A small air cylinder moves an arm with suction cups, and its rod ends short of the arm. This piece bridges the gap.

- The rod's end is 10 mm across with an M6 inside thread. It stands 16 mm from the arm's back face.
- One M6 screw through the arm draws everything together.
- The arm has a round seat in that face, 9 mm across and 5 mm deep.
- The joint moves 25 mm to and fro, through a 14 mm hole in a fixed plate, and must not touch it.
- Push 88 N, pull 74 N, over a million times a year.
- It must stay on the arm when the screw is out.
- Damp air; 25 a year.

The screw's tension should pass straight from arm to rod, so I make a plain sleeve with square ends, turned from stainless 304. It is harder than the arm's likely aluminium and won't rust in the damp.

Its body is 16 mm long and 12 mm across. That covers the whole 10 mm rod end and leaves 1 mm all round in the plate's hole. The bore is 6.6 mm for the M6 screw.

A spigot of 8.9 mm centres the sleeve in the arm's 9 mm seat. It is 4 mm long in a seat 5 mm deep, so the shoulder bears on the arm's face before the spigot touches the bottom. The 0.05 mm around it takes adhesive, which keeps the sleeve on the arm during service.

CAD program (build123d, mm):

```python
"""Pick spacer."""

from build123d import *

STUD_HEAD, STUD_SUNK = 17.9, 0.3  # a countersunk head to ISO 10642 and how deep it is sunk; this piece has no such hole
GATE_X = -34
GATE_T = 12
PICK_STROKE = 25
PICK_NOSE = 6
PICK_ARM_X = 1
PICK_SPACER_L = PICK_ARM_X - (GATE_X - GATE_T + PICK_NOSE + PICK_STROKE)
SPACER_D, SPACER_SEAT, SPACER_SPIGOT_L = 12, 9, 4
SPACER_SPIGOT_D = SPACER_SEAT - 0.1
UP, DOWN = (Align.CENTER, Align.CENTER, Align.MIN), (Align.CENTER, Align.CENTER, Align.MAX)
BREAK = 0.5  # lead-in on turned ends and reamed holes
DRILL_POINT = 0.3  # in diameters
PITCH = {3: 0.5, 4: 0.7, 5: 0.8, 6: 1, 8: 1.25, 10: 1.5, 16: 1.5}
CLEAR = {3: 3.4, 4: 4.5, 5: 5.5, 6: 6.6, 8: 8.5, 10: 10.5, 16: 16.2}


def core_depth(hole):
    """How deep the tap drill goes under a blind thread."""
    return hole.depth + 3 * PITCH[hole.d]


def bore(holes):
    """Cuts drilled, reamed and tapped holes into the part that is being built."""
    for hole in holes:
        with Locations(Plane(hole.at, z_dir=hole.along)):
            Cylinder(hole.d / 2, hole.depth, align=UP, mode=Mode.SUBTRACT)
            if hole.kind == "blind":
                Cylinder((hole.d - PITCH[hole.d]) / 2, core_depth(hole), align=UP, mode=Mode.SUBTRACT)
            if hole.kind == "port":
                with Locations((0, 0, hole.depth)):
                    Cone(hole.d / 2, 0, DRILL_POINT * hole.d, align=UP, mode=Mode.SUBTRACT)
            if hole.kind == "sunk":
                Cone(STUD_HEAD / 2 + STUD_SUNK, 0, STUD_HEAD / 2 + STUD_SUNK, align=UP, mode=Mode.SUBTRACT)
            if hole.kind == "ream":
                Cone(hole.d / 2 + BREAK, hole.d / 2, BREAK, align=UP, mode=Mode.SUBTRACT)
                with Locations((0, 0, hole.depth)):
                    Cone(hole.d / 2, hole.d / 2 + BREAK, BREAK, align=DOWN, mode=Mode.SUBTRACT)


def turned(profile, holes=()):
    """A round piece from its half section, as (radius, z)."""
    with BuildPart() as piece:
        with BuildSketch(Plane.XZ):
            Polygon(*profile, align=None)
        revolve(axis=Axis.Z)
        bore(holes)
    return piece.part


def spigot(d, length):
    """The outside of a spigot under z = 0, with its lead-in."""
    return [(d / 2 - BREAK, -length), (d / 2, BREAK - length), (d / 2, 0)]


inside, outside = CLEAR[6] / 2, SPACER_D / 2

result = turned([(inside, -SPACER_SPIGOT_L), *spigot(SPACER_SPIGOT_D, SPACER_SPIGOT_L), (outside, 0), (outside, PICK_SPACER_L), (inside, PICK_SPACER_L)])
```
